This plate lies between a stamping die's 140 x 310 mm die plate and its soft steel shoe. Die inserts stand on it and are often taken out for grinding; the largest, 26 x 102 mm, brings 14 kN a stroke.

It must pass, as (x, y) from the plate's centre:
- M8 x 50 screws from below, gripping 25 mm of shoe and needing 12 mm of thread above: (±58; 0, ±70, ±142).
- 8 mm dowels, which also place it: (±58; 50, -54).
- 28 mm bushes: (±49; 120, -100).
- 6 mm springs: (8.5; 96, 40, 0, -24, -62, -80, -104, -144), (-6; 80, 40, 0), (-2, -80), (0, 131).
- Slugs from 3 mm holes into 5 mm ones: (8.5; 112, 104), (-7.4, 112).
- Slugs from openings with corners rounded by 0.5 mm, 3.4 x 7 (5.6, 52), 4.4 x 7 (2.6, 28), 3.9 x 7 (-0.65, 12) and 8.9 x 9 (-6.15, -36), into 9, 9, 8.5 and 14 mm holes.

20 a year.

Five spring holes and four slug holes take 490 mm² from the largest insert's seat, so the mean pressure there is only 14,000 / (26 x 102 - 490) = 6.5 MPa, and strength does not decide the plate. What matters is a flat seat that does not dent when inserts go in and out. I use O1 at 50 HRC, ground parallel.

The screws set the thickness: 50 - 25 - 12 = 13 mm at most, so I take 12 mm, with 13 mm of thread left above.

Everything is a plain through hole, milled and drilled before hardening, because nothing here has to locate better than the dowels in 8.3 mm holes. Springs get 6.8 mm and bushes 29 mm. Slug passages must widen all the way down or they clog: 4 mm between the 3 and 5 mm holes, and 8.5, 8.5, 8 and 13.5 mm under the shaped openings, each round hole taking in its opening's corners. All plate edges are broken by 0.3 mm.

The part in build123d (millimetres):

```python
"""Die backing."""

from build123d import *

def pairs(x, *ys):
    """Places at -x and +x, for each y."""
    return [(side * x, y) for y in ys for side in (-1, 1)]


CORE = {3: 2.5, 4: 3.3, 5: 4.2, 8: 6.8, 12: 10.2, 20: 18.5}
CLEAR = {3: 3.4, 4: 4.5, 8: 9}
BREAK = 0.3  # on the plates' edges
PLATE_W, PLATE_L = 140, 310
DIE_BACK_T = 12
PLATE_SCREWS, DOWELS = pairs(58, 142, 70, 0, -70, -142), pairs(58, 50, -54)
DOWEL_PASS = 8.3
PINS = pairs(49, 120, -100)
INNER_BUSH_D = 28
BUSH_PASS = INNER_BUSH_D + 1
FEED = 8
CARRIER_X, PIERCE_Y, SENSE_Y = 8.5, 14 * FEED, 12 * FEED
TIP_X, TAB_Y = -9, -4.5 * FEED  # x of a step in the tab punch's section, and the punch's y
PILOT_HOLE, DETENT_HOLE = 1.5, 1.3
PIERCED = {(CARRIER_X, PIERCE_Y): PILOT_HOLE, (-7.4, PIERCE_Y): DETENT_HOLE}
PILOTS = [(CARRIER_X, n * FEED) for n in (13, 5, 0, -3, -13, -18)]
SENSOR = (CARRIER_X, SENSE_Y)
BARREL_X = (0.8, 6.2)
PUNCHES = {  # station, and half the section as (x, half width)
    "Coining punch": (8 * FEED, [(0.5, 2), (4, 2)]),
    "Link punch": (6.5 * FEED, [(7, 3.2), (6, 3.2), (6, 0.6), (4.2, 0.6)]),
    "Wing punch": (3.5 * FEED, [(4.5, 3.2), (3.5, 3.2), (3.5, 1.2), (0.7, 1.2)]),
    "Neck punch": (1.5 * FEED, [(1, 3.2), (-0.5, 3.2), (-0.5, 1.8), (-2.3, 1.8)]),
    "Tab punch": (TAB_Y, [(-10.3, 4.2), (TIP_X, 4.2), (TIP_X, 3.2), (-8.4, 2.6), (-2, 2.6)]),
    "Prebend punch": (-7 * FEED, [(x, 3) for x in BARREL_X]),
    "Bend punch": (-10 * FEED, [(x, 3) for x in BARREL_X]),
}
CHUTE_D = 5
CHUTES = {"Link punch": 9, "Wing punch": 9, "Neck punch": 8.5, "Tab punch": 14}
EJECTORS = [(x, PUNCHES["Bend punch"][0]) for x in (-2, CARRIER_X)]  # places of two more lifters
LIFTERS = [SENSOR, *PILOTS[1:], (-6, 80), (-6, 40), (-6, 0), (CARRIER_X, -62), *EJECTORS]  # places of the lifters, whose springs pass this plate
ENTRY_LIFTER = (0, 131)
LIFTER_SPRINGS = [*LIFTERS, ENTRY_LIFTER]
ON_FLOOR = (Align.CENTER, Align.CENTER, Align.MIN)
SLUG_HOLES = [*PIERCED, PILOTS[0]]


def holes(places, d, z0, z1):
    with Locations(*[(x, y, min(z0, z1)) for x, y in places]):
        Cylinder(d / 2, abs(z1 - z0), align=ON_FLOOR, mode=Mode.SUBTRACT)


def middle(name):
    y, half = PUNCHES[name]
    return (half[0][0] + half[-1][0]) / 2, y


def plate_outline():
    with BuildSketch() as sketch:
        Rectangle(PLATE_W, PLATE_L)
        chamfer(sketch.vertices(), BREAK)
    return sketch.face()


def plate_blank(thickness):
    with BuildPart() as plate:
        extrude(plate_outline(), thickness)
        levels = plate.edges().group_by(Axis.Z)
        chamfer(levels[0] + levels[-1], BREAK)
    return plate.part


with BuildPart() as plate:
    add(plate_blank(DIE_BACK_T))
    holes(PLATE_SCREWS, CLEAR[8], 0, DIE_BACK_T)
    holes(DOWELS, DOWEL_PASS, 0, DIE_BACK_T)
    holes(PINS, BUSH_PASS, 0, DIE_BACK_T)
    holes(LIFTER_SPRINGS, CORE[8], 0, DIE_BACK_T)
    holes(SLUG_HOLES, CHUTE_D - 1, 0, DIE_BACK_T)
    for name, d in CHUTES.items():
        holes([middle(name)], d - 0.5, 0, DIE_BACK_T)

result = plate.part
```
